- Holds warm water round a dissolution cell, so that the tablet stays at 37 °C and in view.
- Heights count from the foot plate on which it stands; its axis is the cell's.
- Seat: 41.8 mm across and 16 mm high. It carries an O-ring at 8 mm height, 42.4 mm across when free, which wants a tenth of squeeze on its 2 mm cord.
- Inside: a 30 mm cell with a 36 mm head from 70 mm height up, and a 5 mm overflow pipe centred 18 mm off the axis that sets the water at 66 mm.
- Outside: a post begins 30 mm from the axis. A tube fitting passes over at 96 mm height.
- Lifted off by hand for cleaning.
- Quantity: 280 a year.

Visibility asks for a clear tube, and water that stands only 58 mm above the O-ring puts almost no stress in it. I cut acrylic tube, turn the ends and bore, and polish the bore clear, since turning leaves it matt.

The bore is 42 mm. It clears the overflow pipe, which reaches 20.5 mm from the axis, and squeezes the O-ring by 0.2 mm a side, a tenth of its cord. A 48 mm outside leaves a 3 mm wall that survives daily handling, and keeps 6 mm from the post.

At 86 mm high, the jacket stands 20 mm above the water against splashing and ends 10 mm below the tube fitting. The lower end of the bore opens by 0.6 mm a side over a short taper, so it slides over the ring without cutting it. Friction on that ring is its only fixing.

The model, in CadQuery:

```python
"""Jacket."""

import cadquery as cq

JACKET_D = 48
JACKET_BORE = 42
JACKET_H = 86


def half(*points):
    """Half section of a round piece, from (radius, z) corners."""
    return cq.Workplane("XZ").polyline(points).close()


def make_jacket():
    r, b = JACKET_D / 2, JACKET_BORE / 2
    return half(
        (b + 0.6, 0), (r, 0), (r, JACKET_H - 0.5), (r - 0.5, JACKET_H), (b, JACKET_H), (b, 1.5)
    ).revolve(360, (0, 0, 0), (0, 1, 0))


result = make_jacket()
```
